A sensor housing is built from PVC pipe, 60.3 mm outside with a 5.54 mm wall. Each pipe end needs a permanent fitting on which a removable cap or coupling can seal. The pipe must still slide through 60.4 mm clamp bores with the fitting in place.

The pipe's end is bored to 50 mm, 26 mm deep. The removable part has a 52 mm seal seat, 14 mm deep, behind a 59.6 mm bore. Measured from the seat's floor, that bore runs from 14 mm to at least 34 mm. One M4 screw passes through its wall 23 mm from the floor. The O-ring is 47 × 3 mm.

A cable with a small M8 plug runs through. The housing stays dry inside at 1.0 MPa of sea water. Two go into each robot, so 24 a year.

PVC can be solvent-cemented to the pipe, which gives a joint as tight as the pipe itself. The neck is turned from rod in three steps.

A plug of 49.9 mm diameter and 25 mm length goes into the pipe with 0.1 mm for cement. Sea pressure pushes it home. The middle is 59.5 mm across and 26 mm long, thinner than the pipe, so it passes the clamps. It carries an M4 thread, 9 mm deep and blind, so that the screw opens no way in. The end is a 51.9 mm spigot, 14 mm long, with a 4 mm groove for the O-ring and a 1 mm chamfer to lead it in.

A 30 mm bore passes the cable and its plug. Under the groove 8.65 mm of wall remains, and 1.0 MPa from outside stresses it to about 3.4 MPa, little for PVC.

The model, in build123d:

```python
"""Pipe neck. z = 0 is the shoulder that meets the pipe's end; the floor of the seal seat is at z = 40, and distances from it run towards -z."""

from build123d import *

PORT = 15.875  # 5/8-18 UNF, the thread of wet-mate bulkhead connectors
PITCH = {3: 0.5, 4: 0.7, 5: 0.8, 6: 1, 8: 1.25, 10: 1.5, 12: 1.75, PORT: 1.411}
LEAD_IN = 0.5
CAN_ID = 120
SPIGOT_L = 14
RING_GROOVE = 4
RING_DEEP = 2.35
PIPE_FIT, PIPE_BORE, CEMENT = 59.5, 50, 0.1  # the neck's middle; the bore of the pipe's end, which cleans up on any stock; the cement's room in diameter
NECK_L, NECK_SEAT, NECK_BORE, NECK_SPIGOT, NECK_SCREW = 40, 52, 30, 25, 23
DOWN = (Align.CENTER, Align.CENTER, Align.MAX)
X = Vector(1, 0, 0)


def facing(at, way, x=None):
    return Location(Plane(at, x_dir=x, z_dir=way))


def turned(*corners):
    """Half section through corners (diameter, z) or (diameter, z, chamfer)."""
    flat, points = [Vector(c[0] / 2, c[1]) for c in corners], []
    for k, (corner, p) in enumerate(zip(corners, flat)):
        beside = (flat[k - 1], flat[(k + 1) % len(flat)])
        points += [p + (q - p).normalized() * corner[2] for q in beside] if len(corner) > 2 else [p]
    with BuildSketch(Plane.XZ) as half:
        with BuildLine():
            Polyline(*points, close=True)
        make_face()
    return half.sketch


def drill(places, d, depth):
    with Locations(*places):
        Cylinder(d / 2, depth, align=DOWN, mode=Mode.SUBTRACT)


def tap(places, d, depth):
    """A blind thread; its core hole goes two pitches deeper."""
    drill(places, d, depth)
    drill(places, round(d - PITCH[d] + 0.01, 1), depth + 2 * PITCH[d])


def spigot(root, way, bore=CAN_ID):
    """Corners of a spigot that enters a bore, with its O-ring groove, from its tip to its root."""
    d, floor, middle, half = bore - 0.1, bore - 2 * RING_DEEP, root + way * SPIGOT_L / 2, way * RING_GROOVE / 2
    return [(d, root + way * SPIGOT_L, 1), (d, middle + half), (floor, middle + half), (floor, middle - half), (d, middle - half), (d, root)]


root, plug = NECK_L - SPIGOT_L, PIPE_BORE - CEMENT
with BuildPart() as neck:
    revolve(turned((NECK_BORE, NECK_L), *spigot(root, 1, NECK_SEAT), (PIPE_FIT, root, LEAD_IN), (PIPE_FIT, 0), (plug, 0), (plug, -NECK_SPIGOT, 1), (NECK_BORE, -NECK_SPIGOT)), Axis.Z)
    tap([facing((PIPE_FIT / 2, 0, NECK_L - NECK_SCREW), X)], 4, 9)

result = neck.part
```
